Ten rollers circle a screw inside the nut of an electric cylinder and must stay evenly spaced, 36 degrees apart with their axes 26 mm from the centre. This part does that at each end of the nut, holding the rollers' end journals, 5.94 mm in diameter and 5.5 mm long. It floats in a 66 mm bore between a shoulder and a circlip 6 mm apart, turning at about 560 rpm. The screw, 39.5 mm over its crests, passes through the middle, and the grease around the rollers should stay inside. It carries no thrust. The yearly quantity is 1,200.

Spacing and sealing fall to one flat ring of 100Cr6, turned, reamed, hardened and ground, because the journals and the bore both rub on it.

It is 65.9 mm outside and 5.8 mm thick, so it has 0.1 mm of play across the 66 mm bore and 0.2 mm along it. The centre hole is 39.8 mm, 0.15 mm clear of the screw's crests on each side. That narrow gap holds back the grease at the crests without touching. The thread's grooves, 0.8 mm deep, stay open under the ring, so some grease creeps out along the screw, and the nut must be greased again at intervals.

Ten 6.05 mm holes take the journals with 0.11 mm of play. They leave 3.1 mm of steel toward the screw and 3.9 mm toward the rim. Each hole is countersunk on the rollers' side, so that ten journals can find their holes together at assembly.

The part in build123d (millimetres):

```python
"""Guide ring."""

import math
from build123d import *

EDGE = 0.5
SCREW_D = 39
STARTS = 5
ROLLER_D = SCREW_D / (STARTS - 2)
ORBIT, ROLLERS = (SCREW_D + ROLLER_D) / 2, 10
GUIDE_OD, GUIDE_BORE, GUIDE_T = 66, 39.8, 5.8  # the rings run close round the screw, and hold back the nut's grease
JOURNAL_D = 6


def polar(radius, angle):
    return radius * math.cos(math.radians(angle)), radius * math.sin(math.radians(angle))


ROLLER_ANGLES = [k * 360 / ROLLERS for k in range(ROLLERS)]


def outline(profile):
    """The corners (radius, z, radius of the arc that ends there) of a turned profile.
    It is given anticlockwise as (diameter, z), with a third size for a chamfer or, if negative, a fillet; or (diameter, z, 0, radius) to end an arc."""
    points, out = [Vector(p[0] / 2, p[1]) for p in profile], []
    for k, (p, given) in enumerate(zip(points, profile)):
        edge, arc = (*given[2:], 0, 0)[:2]
        if not edge:
            out.append((p.X, p.Y, arc))
            continue
        back, on = (points[k - 1] - p).normalized(), (points[(k + 1) % len(points)] - p).normalized()
        a, b = p + back * abs(edge), p + on * abs(edge)
        out += [(a.X, a.Y, 0), (b.X, b.Y, math.copysign(edge, on.cross(back).Z) if edge < 0 else 0)]
    return out


def section(profile):
    """The sketch of a turned profile, to be revolved about Z."""
    corners = outline(profile)
    with BuildSketch(Plane.XZ) as sketch:
        with BuildLine():
            for a, b in zip(corners[-1:] + corners, corners):
                RadiusArc(a[:2], b[:2], -b[2]) if b[2] else Line(a[:2], b[:2])
        make_face()
    return sketch.sketch


def sleeve(outer, inner, length, edge=EDGE):
    return [(inner, 0, edge), (outer, 0, edge), (outer, length, edge), (inner, length, edge)]


GUIDE_RING, GUIDE_HOLE = sleeve(GUIDE_OD - 0.1, GUIDE_BORE, GUIDE_T), JOURNAL_D + 0.05

with BuildPart() as ring:
    revolve(section(GUIDE_RING), axis=Axis.Z)
    with Locations(*[(*polar(ORBIT, angle), GUIDE_T) for angle in ROLLER_ANGLES]):
        CounterSinkHole(GUIDE_HOLE / 2, JOURNAL_D / 2 + 0.4, counter_sink_angle=90)

result = ring.part
```
